This link of a 20 kg robot joins shoulder and elbow. Take the shoulder reducer's output face as datum: 160 mm spigot, twelve M12 on 104 mm, grease outlet at 68 mm radius. The elbow reducer's face (130 mm, eight M12 on 90 mm, outlet at 56 mm) lies 760 mm up and 17 mm toward the robot's middle; the link stands outside both, and a pin clocks each. A 29 mm cable harness enters and leaves on the two axes from the outer side and must lie still between them. One of its leads earths the link. Peak torques are 3,062 and 1,029 N m. End stops push with 25 kN on a 32 mm pin, 151 mm from the shoulder axis and 21° forward of up, and with 22 kN on two 30 mm buffers, 113 mm from the elbow axis and 18° each side of straight down. Measured from the datum toward the robot's middle, these blows land at 24 and 20 mm; the rims of turret and elbow housing end at 28 and 31 mm, and their stop lugs, which the link must clear, at 7 and 6 mm. The pin is struck 50 mm before its seat, and its neck needs room to bend. Stiffness counts; 300 a year, IP54.

Stiffness and a cable space inside point to a closed box, so I cast it in ductile iron round one sand core. The faces are 8 mm thick and the sides 7 to 9 mm, as draft thins them. The box is 71 mm deep at the shoulder and 51 mm at the elbow, where the moment is smaller.

At the waist, about 139 × 60 mm, the section has I ≈ 6.2 × 10⁶ mm⁴. The peak torque gives 3.06 × 10⁶ × 70 / (6.2 × 10⁶) = 35 MPa. The shoulder's end stop adds 25,000 × 151 = 3.78 × 10⁶ N mm if the drive brakes at its peak torque meanwhile: 6.84 × 10⁶ × 70 / (6.2 × 10⁶) = 77 MPa. Ductile iron yields at 250 MPa or more, so strength is ample.

Both reducer seats are 22 mm thick, with the screw heads sunk 10 mm, out of the harness's way. Two 132 mm windows and a hatch let the core out, then the screws and cables in. A boss behind the hatch takes a clip for the harness, and another the earth lead.

The stop pin's boss joins both walls. Grease leaves through ribs to the rear edge. The pilots are ground, with a relief where the wheel runs out.

The model, in FreeCAD:

```python
"""Lower arm, upright: x to the rear, y outward, z up.

The origin lies on the shoulder axis (axis 2) in the robot's middle plane; the shoulder reducer's output face, the brief's datum, is at y = 95. Axis 3 is the elbow's.
"""

import math
import FreeCAD as App
import Part
from FreeCAD import Vector

ARM_LENGTH = 760  # axis 2 to axis 3
DRAFT = 1.5  # of the sand castings
STOCK = 3  # on their machined faces
FIT = 0.04
LEAD = 0.5  # lead-in of bores, spigots and shaft ends
PITCH = {3: 0.5, 4: 0.7, 5: 0.8, 6: 1, 8: 1.25, 10: 1.5, 12: 1.75}
CLEARANCE = {3: 3.4, 4: 4.5, 5: 5.5, 6: 6.6, 8: 9, 10: 11, 12: 13.5, 16: 18}
COUNTERBORE = {3: 6, 4: 8, 5: 10, 6: 11, 8: 15, 10: 18, 12: 20, 16: 32}
MARK_WIDE = 6  # of the zero marks
X, Y, Z = Vector(1, 0, 0), Vector(0, 1, 0), Vector(0, 0, 1)

# face: the output face before the seat; dowel: in the output face: diameter, length, circle; grease: circle of the grease hole in that face
REDUCER_2 = dict(output=160, face=49, out_circle=104, out_screws=12, out_screw=12, bore=46, dowel=(10, 19, 136), grease=136)  # cycloidal, size 125N
REDUCER_3 = dict(output=130, face=43, out_circle=90, out_screws=8, out_screw=12, bore=46, dowel=(8, 20, 90), grease=112)  # cycloidal, size 40E
DIAMOND_SHANK = (6, 9)
DIAMOND_HOLE = 5.97  # reamed undersize, so that the shank is tight and the pin can't turn
GREASE_WAY = 6
BUFFER_D = 30
BUFFER_3_HIGH = 30
BUFFER_STUD = (8, 10)
PIN_SHANK = (32, 36)
PIN_RIM = (38, 3)
PIN_LEVER = 50


def placed(shape, at, way):
    """The shape moved to `at`, with its z along `way`."""
    return shape.transformed(App.Placement(at, App.Rotation(Z, way)).toMatrix())


def ring(at, circle, count, start=0):
    """Points on a circle round an axis along y."""
    return [at + App.Rotation(Y, start + 360 * k / count).multVec(X * (circle / 2)) for k in range(count)]


def round_body(points, at, way):
    """A turned body from an outline of (diameter, z) corners."""
    outline = [Vector(d / 2, 0, z) for d, z in points]
    body = Part.Face(Part.makePolygon(outline + outline[:1])).revolve(Vector(0, 0, 0), Z, 360)
    return placed(body, at, way)


def holes(at, way, d, depth, seat=(), core=()):
    """A set of like holes. seat: counterbore or spot face: diameter, depth; core: diameter and depth of the tapping hole."""
    steps = [(seat[0], -STOCK - 3), seat, (d, seat[1])] if seat else [(d, -1)]
    steps += [(d, depth)] + ([(core[0], depth), core] if core else [])
    return [round_body([(0, steps[0][1]), *steps, (0, steps[-1][1])], p, way) for p in at]


def tapped(at, way, d, depth, seat=(), pitch=0, beyond=0):
    """Threaded holes. beyond: how deep the core hole goes."""
    lead = pitch or PITCH[d]
    return holes(at, way, d, depth, seat, (round(d - lead + 0.001, 1), beyond or depth + 2 * lead))


def cleared(at, way, screw, depth, sunk):
    return holes(at, way, CLEARANCE[screw], depth, (COUNTERBORE[screw], sunk))


def bore(at, way, d, depth, lead=LEAD, over=STOCK + 3):
    """A round seat, from its mouth at `at` down `way`, with a lead-in. over: cast metal that may stand before the mouth."""
    mouth = [(d + 2 * lead, -over), (d + 2 * lead, 0), (d, lead)] if lead else [(d, -over)]
    return round_body([(0, -over), *mouth, (d, depth), (0, depth)], at, way)


def faced(at, way, d, over=STOCK + 3):
    """A round flat whose floor lies at `at`."""
    return bore(at - way, way, d, 1, 0, over)


def port(at, way, through):
    """A grease port M10 x 1 on its spot face."""
    return tapped([at - way], way, 10, 11, seat=(16, 1), pitch=1, beyond=through)


def belt(circles, y, inset=0):
    """The band at y laid counter-clockwise round circles (x, z, r); it passes outside those of negative r."""
    spots = [(Vector(x, y, z), r - inset) for x, z, r in circles]
    pairs = list(zip(spots, spots[1:] + spots[:1]))
    turns = [math.atan2((b - a).z, (b - a).x) - math.acos((r - s) / (b - a).Length) for (a, r), (b, s) in pairs]

    def out(t):
        return Vector(math.cos(t), 0, math.sin(t))

    pieces = []
    for k, ((a, r), (b, s)) in enumerate(pairs):
        sweep = (turns[k] - turns[k - 1]) % math.tau - (math.tau if r < 0 else 0)
        pieces.append(Part.Arc(*[a + out(turns[k - 1] + sweep * f) * r for f in (0, 0.5, 1)]).toShape())
        pieces.append(Part.LineSegment(a + out(turns[k]) * r, b + out(turns[k]) * s).toShape())
    return Part.Wire(pieces)


def mark(at, out, depth=6):
    """A zero mark: a slot in a rim, open along `out`. At an axis's zero one gauge blade enters the slots of both its links."""
    end = at + out * 8
    outline = belt([(at.x, at.z, MARK_WIDE / 2), (end.x, end.z, MARK_WIDE / 2)], at.y - 1)
    return Part.Face(outline).extrude(Y * (depth + 1))


def oblong(x0, x1, y0, y1, r):
    return [(x1 - r, y0 + r, r), (x1 - r, y1 - r, r), (x0 + r, y1 - r, r), (x0 + r, y0 + r, r)]


def drafted(circles, y0, y1, edge=0, draft=DRAFT):
    """A side outline drawn from y0 to y1 with draft, its far edge rounded."""
    inset = abs(y1 - y0) * math.tan(math.radians(draft))
    lump = Part.makeLoft([belt(circles, y0), belt(circles, y1, inset)], True, True)
    if edge:
        lump = lump.makeFillet(edge, [e for e in lump.Edges if abs(e.CenterOfMass.y - y1) < 0.01])
    return lump


def disc(at, way, d, high, edge=0, draft=DRAFT):
    """A round boss, pad or core that narrows along `way`."""
    if draft:
        boss = Part.makeCone(d / 2, d / 2 - high * math.tan(math.radians(draft)), high)
    else:
        boss = Part.makeCylinder(d / 2, high)
    if edge:
        boss = boss.makeFillet(edge, [e for e in boss.Edges if abs(e.CenterOfMass.z - high) < 0.01])
    return placed(boss, at, way)


def blend(body, lump, radius):
    """Adds a lump to the body, with a fillet where they meet."""
    skins = [Part.makeCompound(s.Faces) for s in (body, lump)]
    whole = body.fuse(lump).removeSplitter()
    seam = []
    for e in whole.Edges:
        middle = Part.Vertex(e.valueAt((e.FirstParameter + e.LastParameter) / 2))
        if all(middle.distToShape(skin)[0] < 0.01 for skin in skins):
            seam.append(e)
    return whole.makeFillet(radius, seam)


def drawn_in(high):
    """How far draft takes a wall back over that height."""
    return high * math.tan(math.radians(DRAFT))


def buffer_thread(at, out, pull):
    """The thread for a buffer that stands square on a lug's drafted flank."""
    way = (out + pull * drawn_in(1)).normalize() * -1
    return tapped([at], way, BUFFER_STUD[0], BUFFER_STUD[1] + 2, beyond=BUFFER_STUD[1] + 7)


SEAT_2_Y = 46
STOP_2_R, STOP_2_ANGLE, STOP_2_Y = 151, -21, 71  # the head of the pin on the arm, and the buffers that it meets
FLANGE_2_ROOM = 246
HUB_R, HEAD_R, ARM_WALL = 131, 101, 8
ARM_NEAR, ARM_PARTING = 92, 102
ARM_FAR = (163, 143)  # at the shoulder and at the elbow
SKIRT_Y = 70
ARM_OUTLINE = [(0, 0, HUB_R), (162, 192, -120), (923, 368, -900), (0, ARM_LENGTH, HEAD_R), (-1604, 640, -1500), (1370, 110, 1500)]
WINDOW_D, WINDOW_EDGE, COVER_CIRCLE, COVER_D = 132, 4, 146, 160
WINDOWS = ((0, 168), (ARM_LENGTH, 149))  # z and seat y
HATCH_AT, HATCH_WINDOW, HATCH_SIZE = Vector(-46, 158, 380), (54, 150), (80, 176)
FLOOR_2_Y, HEADS_SUNK = 117, 10  # the floor of the shoulder hub; in both hubs the screw heads are sunk, out of the harness's way
ELBOW_BOSS_Y, ELBOW_BOSS_D = 72, 180  # with the rim of the elbow housing it shuts in the screws of reducer 3
OUTLET_Y = (105, 103)  # of the grease passages, which run in ribs to the rear edge
STOP_3_R, STOP_3_Y, STOP_3_ANGLE, STOP_3_APART = 113, 75, 180, 18  # middle of the buffers of axis 3; middle of their lug, and from there to them
STOP_3_TOP = 67  # of that lug
BUFFERS_3 = {side: App.Placement(Vector(0, 0, ARM_LENGTH), App.Rotation(Y, STOP_3_ANGLE + side * STOP_3_APART)) for side in (-1, 1)}
PIN_2_AT, PIN_2_BOSS = App.Rotation(Y, STOP_2_ANGLE).multVec(Vector(0, STOP_2_Y + PIN_LEVER, STOP_2_R)), 52  # its boss joins both walls
ARM_CLIP_AT, ARM_EARTH_AT = Vector(-29.5, 108, HATCH_AT.z), Vector(-34, 108, 338)  # tops of two bosses behind the hatch


def beyond_far(inset=0):
    """The space behind the arm's sloping far side."""
    space = Part.makeBox(800, 200, 1600, Vector(-400, 0, -400))
    slope = math.degrees(math.atan2(ARM_FAR[0] - ARM_FAR[1], ARM_LENGTH))
    return space.transformed(App.Placement(Vector(0, ARM_FAR[0] - inset, 0), App.Rotation(X, slope)).toMatrix())


def arm_skin():
    back = drafted(ARM_OUTLINE, ARM_PARTING, ARM_FAR[0] + 10, draft=2).cut(beyond_far())
    back = back.makeFillet(14, max(back.Faces, key=lambda f: f.CenterOfMass.y).Edges)
    lug = []
    for side, out in ((1, -1), (1, 1), (-1, 1), (-1, -1)):
        x = drawn_in(ARM_NEAR + 1 - STOP_3_Y) - 5 - BUFFER_3_HIGH / 2
        p = BUFFERS_3[side].multVec(Vector(side * x, STOP_3_Y, STOP_3_R + out * (BUFFER_D / 2 - 6)))
        lug.append((p.x, p.z, 5))
    body = drafted(ARM_OUTLINE, ARM_PARTING, ARM_NEAR, 6, 2).fuse(back).removeSplitter()
    body = body.fuse(disc(Vector(0, ARM_PARTING - 2, 0), -Y, 2 * HUB_R - 0.6, ARM_PARTING - 2 - SKIRT_Y, 1.5, 1.2)).removeSplitter()
    body = body.cut(disc(Vector(0, SKIRT_Y - 1, 0), Y, FLANGE_2_ROOM + 1, 19, 4, 2))
    body = blend(body, disc(Vector(0, ARM_NEAR + 1, ARM_LENGTH), -Y, ELBOW_BOSS_D, ARM_NEAR + 1 + STOCK - ELBOW_BOSS_Y), 3)
    body = blend(body, drafted(lug, ARM_NEAR + 1, STOP_3_TOP, 2), 3)
    for z, y in WINDOWS:
        body = blend(body, disc(Vector(0, y - 14, z), Y, COVER_D + 4, 14 + STOCK, draft=3), 3)
    wide, long = HATCH_SIZE
    pad = oblong(HATCH_AT.x - wide / 2 - 2, HATCH_AT.x + wide / 2 + 2, HATCH_AT.z - long / 2 - 2, HATCH_AT.z + long / 2 + 2, 22)
    return blend(body, drafted(pad, HATCH_AT.y - 12, HATCH_AT.y + STOCK, draft=3), 3)


def arm_room():
    wide, long = HATCH_WINDOW
    room = Part.Face(belt(ARM_OUTLINE, ARM_NEAR + ARM_WALL, ARM_WALL + 1)).extrude(Y * 80).cut(beyond_far(ARM_WALL))
    walls = sorted(room.Faces, key=lambda f: f.Area)[-2:]
    room = room.makeFillet(8, [e for f in walls for e in f.Edges])
    lumps = [
        disc(Vector(0, ARM_NEAR, 0), Y, 2 * HUB_R + 4, ARM_WALL + 3, draft=0),
        disc(Vector(0, ARM_NEAR, 0), Y, REDUCER_2["output"] + 30, FLOOR_2_Y - ARM_NEAR, 6, 20),
        disc(Vector(PIN_2_AT.x, ARM_NEAR, PIN_2_AT.z), Y, PIN_2_BOSS + 2, ARM_FAR[0] - ARM_NEAR),
    ]
    lumps += [disc(Vector(p.x, ARM_NEAR, p.z), Y, 24, p.y - ARM_NEAR, 2, 5) for p in (ARM_CLIP_AT, ARM_EARTH_AT)]
    for r, z, rim, y in zip((REDUCER_2, REDUCER_3), (0, ARM_LENGTH), (HUB_R, HEAD_R), OUTLET_Y):
        lumps.append(drafted(oblong(r["grease"] / 2 - 9, rim + 8, z - 11, z + 11, 8), ARM_NEAR, y + 11, 4, 3))
    for lump in lumps:
        room = room.cut(lump)
    for z, y in WINDOWS:
        room = blend(room, disc(Vector(0, y + 35, z), -Y, WINDOW_D + 2, 60), WINDOW_EDGE)
    window = oblong(HATCH_AT.x - wide / 2, HATCH_AT.x + wide / 2, HATCH_AT.z - long / 2, HATCH_AT.z + long / 2, 12)
    return room.fuse(drafted(window, HATCH_AT.y + 35, HATCH_AT.y - 24, draft=0.01)).removeSplitter()


SEAT_3_Y = 35


def seat_for(spigot):
    """The bore for the spigot of a bought unit, with the play of H7 on h7."""
    return spigot + (2 * FIT if spigot > 100 else FIT)


def link_holes(r, output, thick, sunk, pin, deep):
    """What a link of that thickness has on a reducer's output: the holes of the screws, from their heads, and that of the dowel or diamond pin which clocks it."""
    heads = ring(output + Y * thick, r["out_circle"], r["out_screws"], 180 / r["out_screws"])
    return cleared(heads, -Y, r["out_screw"], thick, sunk) + holes([output - X * (r["dowel"][2] / 2)], Y, pin, deep)


def grease_passage(r, output, rim, deep):
    """From the grease hole of a reducer's output `deep` into the link, and from there to a port at the radius `rim`."""
    mouth = output + X * rim + Y * deep
    return holes([output + X * (r["grease"] / 2)], Y, GREASE_WAY, deep) + port(mouth, -X, rim + 1 - (r["grease"] - GREASE_WAY) / 2)


OUTPUT_2 = Vector(0, SEAT_2_Y + REDUCER_2["face"], 0)
OUTPUT_3 = Vector(0, SEAT_3_Y + REDUCER_3["face"], ARM_LENGTH)
HATCH_SCREWS = [(x, z) for x in (-33.5, 33.5) for z in (-62, 0, 62)]
ELBOW_BOSS_FACE = faced(Vector(0, ELBOW_BOSS_Y, ARM_LENGTH), Y, ELBOW_BOSS_D + 4, 9)
ARM_PILOTS = [
    bore(OUTPUT_2 - Y * 7, Y, seat_for(REDUCER_2["output"]), 7),
    bore(Vector(0, ELBOW_BOSS_Y, ARM_LENGTH), Y, seat_for(REDUCER_3["output"]), OUTPUT_3.y - ELBOW_BOSS_Y, over=0.1),
]
ARM_RELIEFS = [bore(at, Y, REDUCER_2["bore"] + 2, 1, 0, 0.3) for at in (OUTPUT_2, OUTPUT_3)]  # in the middle of each seat, where the grinding wheel runs out
SHOULDER_HOLES = link_holes(REDUCER_2, OUTPUT_2, FLOOR_2_Y - OUTPUT_2.y, HEADS_SUNK, DIAMOND_HOLE, DIAMOND_SHANK[1] + 1)
ELBOW_HOLES = link_holes(REDUCER_3, OUTPUT_3, ARM_NEAR + ARM_WALL - OUTPUT_3.y, HEADS_SUNK, REDUCER_3["dowel"][0], REDUCER_3["dowel"][1] / 2 + 1)
ARM_GREASE = grease_passage(REDUCER_2, OUTPUT_2, HUB_R - 1.5, OUTLET_Y[0] - OUTPUT_2.y) + grease_passage(REDUCER_3, OUTPUT_3, HEAD_R - 1.5, OUTLET_Y[1] - OUTPUT_3.y)  # outlets
PIN_2_SEATS = [
    faced(PIN_2_AT + Y * PIN_SHANK[1], -Y, PIN_RIM[0] + 2),
    bore(PIN_2_AT + Y * PIN_SHANK[1], -Y, PIN_SHANK[0], PIN_SHANK[1] + 0.5, 1, 0.1),
]
PIN_2_ROOM = bore(Vector(PIN_2_AT.x, ARM_NEAR, PIN_2_AT.z), Y, PIN_SHANK[0] + 2, PIN_2_AT.y - ARM_NEAR, 0)  # in which its neck bends
BUFFER_3_THREADS = []
for side, place in BUFFERS_3.items():
    foot = place.multVec(Vector(-side * BUFFER_3_HIGH / 2, STOP_3_Y, STOP_3_R))
    BUFFER_3_THREADS += buffer_thread(foot, place.Rotation.multVec(X * side), -Y)
MARK_3 = App.Rotation(Y, 135).multVec(Z)  # the way to the zero marks of axis 3
ARM_MARKS = [
    mark(Vector(1 - HUB_R, SKIRT_Y, 0), -X),
    mark(Vector(0, ELBOW_BOSS_Y, ARM_LENGTH) + MARK_3 * (ELBOW_BOSS_D / 2 - 1), MARK_3),
]
COVER_SEATS = [faced(Vector(0, y, z), -Y, COVER_D + 8) for z, y in WINDOWS]
COVER_THREADS = []
for z, y in WINDOWS:
    COVER_THREADS += tapped(ring(Vector(0, y, z), COVER_CIRCLE, 6), -Y, 5, 9.5)
HATCH_THREADS = tapped([HATCH_AT + Vector(x, 0, z) for x, z in HATCH_SCREWS], -Y, 4, 7.5)
ARM_EARTH = tapped([ARM_EARTH_AT], -Y, 5, 10.5, seat=(26, 2))
ARM_CLIP_THREAD = tapped([ARM_CLIP_AT], -Y, 6, 10)

arm = arm_skin().cut(arm_room())
wide, long = HATCH_SIZE[0] + 10, HATCH_SIZE[1] + 10
arm = arm.cut(Part.makeBox(wide, 10, long, HATCH_AT - Vector(wide / 2, 0, long / 2)))
arm = arm.cut(ELBOW_BOSS_FACE).removeSplitter()
arm = arm.cut([*ARM_PILOTS, *ARM_RELIEFS, *SHOULDER_HOLES, *ELBOW_HOLES, *ARM_GREASE, *PIN_2_SEATS, PIN_2_ROOM, *BUFFER_3_THREADS, *ARM_MARKS,
               *COVER_SEATS, *COVER_THREADS, *HATCH_THREADS, *ARM_EARTH, *ARM_CLIP_THREAD])

result = arm.removeSplitter()
Part.show(result)
```
